Under the plastic upper deck of an underwater rescue vehicle, one part must keep the lifting eye upright and carry two upright thrusters and two braces, in salt water, 30 a year. From the deck's centre at its flat underside (x to port, y astern, mm), the eye's tab, 80 long in y and 8 thick, is centred at (0, −7); M6 deck screws sit at (±30, −66) and (±30, 48), M6 brace feet at (±91, −184), and M6 tie rods, which take the 3 kN hoist elsewhere, pass at (±71, −19). Each thruster needs a face that starts at x = ±84 at deck level and leans 13° outward on its way down, with two M6 screws on y = 0, 53 and 71 down the slope; its axis runs parallel, 70.5 outboard of that face, with 105 N of thrust either way. Between the brace feet a camera and sonar, 102 wide, tilt down past the plate, back to y = −135, with their cables behind them.

Everything hangs from one plane except the two thruster faces, so this can be a single sheet with two bent ears. I choose 4 mm 316, laser-cut: it stands salt water and can be welded to the eye.

Each ear is 76 mm wide. Thrust bends it most at its root, where it leaves the plate at x = ±48, 106 mm from the thruster's axis: 105 N × 106 mm = 11.1 N m. Its section modulus is 76 × 4² / 6 = 203 mm³, so the stress is 55 MPa, little over a quarter of 316's yield strength of some 200 MPa. The ears bend through 77°, with an inside radius equal to the sheet's thickness.

Two narrow arms, 38 mm wide, reach forward to the brace feet; the plate between them is left away for the camera and sonar, which pass 21 mm from each arm. That saves weight too.

The eye's tab enters a slot of 80.2 × 8.2 mm, which locates it for welding. The tie rods' holes come within about 3.5 mm of the bends and would be pulled oval, so the holes are drilled after bending. The plate is passivated after the eye is welded in.

CAD program (CadQuery, mm):

```python
"""Hanger plate. Keeps the eye upright, and carries the stays and, on two bent ears, the upright thrusters.."""

from math import cos, radians, sin, tan
import cadquery as cq

SIDES = (-1, 1)
CLEAR = {3: 3.4, 4: 4.5, 5: 5.5, 6: 6.6, 8: 9, 10: 11}  # ISO 273 clearance holes
SHEET = 15
ROOF_Z = 580
ROOF_UNDER = ROOF_Z - SHEET / 2
EYE_T = 8
EYE_Y = -7
EYE_TAB = 40
TIE_X = 71
HANGER_T, HANGER_HALF, HANGER_FORE, HANGER_AFT, HANGER_ARM, HANGER_ARM_END = 4, 48, -84, 64, (72, 110), -197
EYE_SLOT = (EYE_T + 0.2, 2 * EYE_TAB + 0.2)
HANGER_SCREWS, EAR_HALF, EAR_END = [(s * 30, y) for y in (-66, 48) for s in SIDES], 38, 19
STAY_X = (189, 91)
DUCT_END = 235
SURGE_Z = 502
HEAVE_X, HEAVE_Z, HEAVE_CANT, HEAVE_CLAMP_AT = 124, 713, 13, 45
PYLON_SCREW = 9
PYLON_REACH = ROOF_UNDER - SURGE_Z
BULKHEADS_Y = (-184, -19, 133, 205)


def polar(radius, angle):
    return radius * cos(radians(angle)), radius * sin(radians(angle))


def ear_line():
    """The port ear's outer face in the xz plane, from the hanger's top: its sharp corner, the way down it."""
    way = cq.Vector(*polar(1, HEAVE_CANT - 90))
    reach = cq.Vector(*polar(PYLON_REACH, HEAVE_CANT))
    foot = cq.Vector(HEAVE_X, HEAVE_Z - ROOF_UNDER) + way * (DUCT_END - HEAVE_CLAMP_AT) - reach
    down = -foot.y / cos(radians(HEAVE_CANT))
    return foot - way * down, way, down


def hanger_plan(ear_to):
    """The port half of the hanger plate's outline, with its ear out to ear_to."""
    return [(0, HANGER_FORE), (HANGER_ARM[0], HANGER_FORE, 10), (HANGER_ARM[0], HANGER_ARM_END, 8), (HANGER_ARM[1], HANGER_ARM_END, 8), (HANGER_ARM[1], HANGER_FORE, 30),
            (HANGER_HALF, -EAR_HALF - 14, 8), (HANGER_HALF, -EAR_HALF, 4), (ear_to, -EAR_HALF), (ear_to, EAR_HALF), (HANGER_HALF, EAR_HALF, 8), (HANGER_HALF, HANGER_AFT, 10), (0, HANGER_AFT)]


def hanger_holes():
    """Where the screws of the plate and of the stays' feet, and the tie rods, pass."""
    return [*HANGER_SCREWS, *((s * x, y) for s in SIDES for x, y in zip((STAY_X[1], TIE_X), BULKHEADS_Y))]


corner, way, down = ear_line()
back, start = cq.Vector(way.y, -way.x) * HANGER_T, HANGER_HALF + 16
inner, end = corner + cq.Vector(-HANGER_T * tan(radians(45 - HEAVE_CANT / 2)), -HANGER_T), corner + way * (down + EAR_END)
foot = corner + way * down

# The bent ear, with the thruster's screw holes square to its outer face
ear = (
    cq.Workplane("XZ")
    .polyline([(start, 0), (corner.x, 0), (end.x, end.y), ((end + back).x, (end + back).y), (inner.x, inner.y), (start, -HANGER_T)])
    .close()
    .extrude(EAR_HALF, both=True)
)
for bend, radius in ((corner, 2 * HANGER_T), (inner, HANGER_T)):
    ear = ear.edges(cq.selectors.NearestToPointSelector((bend.x, 0, bend.y))).fillet(radius)
ear_face = cq.Plane(origin=(foot.x, 0, foot.y), xDir=(way.x, 0, way.y), normal=(-back.x, 0, -back.y))
ear = (
    ear.copyWorkplane(cq.Workplane(ear_face))
    .pushPoints([(s * PYLON_SCREW, 0) for s in SIDES])
    .hole(CLEAR[6])
)

# Half the flat plate, with its corners rounded
plan = hanger_plan(start)
half = cq.Workplane("XY").polyline([c[:2] for c in plan]).close().extrude(-HANGER_T)
for u, v, radius in (c for c in plan if len(c) > 2):
    half = half.edges(cq.selectors.NearestToPointSelector((u, v, -HANGER_T / 2))).fillet(radius)

plate = half.union(ear).mirror("YZ", union=True)
plate = (
    plate.copyWorkplane(cq.Workplane("XY"))
    .pushPoints(hanger_holes())
    .hole(CLEAR[6])
)
plate = plate.cut(cq.Workplane("XY").box(*EYE_SLOT, 4 * HANGER_T).translate((0, EYE_Y, 0)))

result = plate
```
